Small arms give a potato-shaped desk vacuum its character. Both sides use the same piece. Datum: the seam between the figure's dome and band, 39.2 mm from the vertical axis.

- Above the seam the surface is a sphere of 39.2 mm radius. Below it is a cone that widens to 39.8 over 24.5 mm.
- An opening under the seam, 4.1 mm wide and 1.5 mm high, passes right through the wall, whose inner face lies at radius 37.2.
- Look: a plump oval lying along the seam, up to 16 mm long and 10 mm high, standing at most 5 mm proud.
- It must sit level without a jig and close against the surface all round.
- It is cemented once and handled daily; no sharp edges.
- Same yellow as the shell, with no sink marks.
- 60,000 a year, two to each vacuum.

Half an egg, 14.2 mm long and 8.6 mm high, gives the plump look and stands 4.3 mm proud. It is the same left and right, so one injection mould serves all 60,000. ABS matches the shell's colour and takes the same cement.

A solid egg would sink as it cools, so the back is hollowed by a rounded pocket about 10 × 5.4 mm. The rim left round it is cut to the shell's own shape, spherical above the seam and conical below, with 0.05 mm for cement.

A flat peg, 4 × 1.4 mm, grows from the pocket's floor and reaches 3 mm behind the datum, through the wall to radius 36.2. Being flat, it keeps the arm level in its opening while the cement sets. It is slightly tapered, with a 0.2 mm chamfer at its tip to find the opening.

A plain peg would miss the need for a face without sink marks: its root would be 1.4 mm thick on a wall of about 1.7 mm, some 80% of it, where 60% is the usual limit. So the peg's underside has a groove 2.4 mm wide and 0.6 mm deep, from the pocket's floor to the tip. That leaves a web and two legs, each 0.8 mm thick at the root, some 47% of the wall, and the same fit in the opening.

The model, in CadQuery:

```python
"""Arm. Half an egg, hollow behind; its peg points to -Z and +Y is up."""

import math

import cadquery as cq

BAND_H = 24.5
WALL = 1.6
DRAFT = 0.6
DOME_R, BAND_R = 39.2, 39.8
CEMENT = 0.05
ARM_L = 14.2
ARM_D = 8.6
ARM_R = 39.2
PEG_W, PEG_T, PEG_L = 4, 1.4, 3
GROOVE_W, GROOVE_DEEP = 2.4, 0.6  # leave the peg 0.8 thick all round, so that the face doesn't sink

seat, floor = DOME_R + CEMENT, ARM_D / 2 - WALL - 0.2

egg = (
    cq.Workplane("XZ")
    .moveTo(-ARM_L / 2, 0)
    .ellipseArc(ARM_L / 2, ARM_D / 2, 180, 360)
    .close()
    .revolve(360, (0, 0, 0), (1, 0, 0))
)

hollow = (
    cq.Workplane("XY", origin=(0, 0, -1))
    .slot2D(ARM_L - 2 * WALL - 1, ARM_D - 2 * WALL)
    .extrude(1 + floor, taper=2)
    .faces(">Z")
    .edges()
    .fillet(1.8)
)

# the flank of dome and band
foot = seat + ARM_D * (BAND_R - DOME_R) / BAND_H
mid, end = math.radians(10), math.radians(20)
flank = (
    cq.Workplane("XY", origin=(0, 0, -ARM_R))
    .moveTo(seat, 0)
    .threePointArc(
        (seat * math.cos(mid), seat * math.sin(mid)),
        (seat * math.cos(end), seat * math.sin(end)),
    )
    .lineTo(0, seat * math.sin(end))
    .lineTo(0, -ARM_D)
    .lineTo(foot, -ARM_D)
    .close()
    .revolve(360, (0, 0, 0), (0, 1, 0))
)

# grooved along its underside
under = -CEMENT - PEG_T
peg = (
    cq.Workplane("XY", origin=(0, under + PEG_T / 2, floor + 0.3))
    .rect(PEG_W, PEG_T)
    .extrude(-floor - 0.3 - PEG_L, taper=DRAFT)
    .faces("<Z")
    .edges()
    .chamfer(0.2)
)
groove_l = floor + 1.3 + PEG_L
spread = groove_l * math.tan(math.radians(DRAFT))  # the groove widens towards the peg's tip
groove = (
    cq.Workplane("XY", origin=(0, under + (GROOVE_DEEP - 1) / 2, floor + 0.3 - groove_l))
    .rect(GROOVE_W + 2 * spread, GROOVE_DEEP + 1 + 2 * spread)
    .extrude(groove_l, taper=DRAFT)
)

result = egg.cut(hollow).cut(flank).union(peg.cut(groove))
```
